- The rim on which a service hatch rests in the deck of a warehouse robot.
- Deck: 2 mm steel sheet with an opening 340 × 450, corners R15. The opening's centre is the datum.
- Hatch: 338 × 448 × 2, about 2.4 kg, to lie flush with the deck.
- Two tongues under the hatch's front edge, each 40 wide and 2 thick, at x ±100. They hook 5 mm under the deck, to y −230.
- A latch at the rear middle shoots a bolt 20 wide rearward to y 222, with its top 4 mm below the deck's surface.
- Behind the opening, a frame plate's top edge supports the deck's rear. It spans y 228 to 243 and lies 4 mm below the deck's surface.
- A battery 230 × 348 passes through the opening.
- Dry, indoors. 300 a year.

A flat ring under the deck does all of this, so I laser-cut it from 2 mm DC01 and spot-weld it to the deck before coating. Two millimetres of deck and two of ledge make exactly the 4 mm down to the frame plate, so the ledge also carries the deck there, over 11 mm of its width.

The ring is 368 × 478 outside, which gives 14 mm under the deck for the welds. Inside it is 324 × 434, so it reaches 8 mm into the opening. The hatch rests on 7 of these, the latch bolt catches 5 mm under the rear side, and the battery still passes freely.

The tongues lie at the ledge's own level. I notch the front side for them, 42 wide and down to y −231, with 1 mm of play. Behind each notch 8 mm of ring remains, so it stays one piece for welding.

CAD program (build123d, mm):

```python
"""Hatch ledge."""

from build123d import *

DECK_T = 2
HATCH = (340, 450)
HATCH_R = 15
LEDGE_OUT, LEDGE_IN, TONGUE, TONGUE_X, TONGUE_REACH = 14, 8, (40, 36), 100, 5


def opening(x0, x1, y0, y1, radius, mode=Mode.SUBTRACT):
    with Locations(((x0 + x1) / 2, (y0 + y1) / 2)):
        RectangleRounded(abs(x1 - x0), abs(y1 - y0), radius, mode=mode)


with BuildPart() as part:
    with BuildSketch():
        RectangleRounded(HATCH[0] + 2 * LEDGE_OUT, HATCH[1] + 2 * LEDGE_OUT, HATCH_R)
        RectangleRounded(HATCH[0] - 2 * LEDGE_IN, HATCH[1] - 2 * LEDGE_IN, HATCH_R - LEDGE_IN, mode=Mode.SUBTRACT)
        for e in (1, -1):
            opening(e * TONGUE_X - TONGUE[0] / 2 - 1, e * TONGUE_X + TONGUE[0] / 2 + 1, -HATCH[1] / 2 - TONGUE_REACH - 1, 0, 1)
    extrude(amount=DECK_T)

result = part.part
```
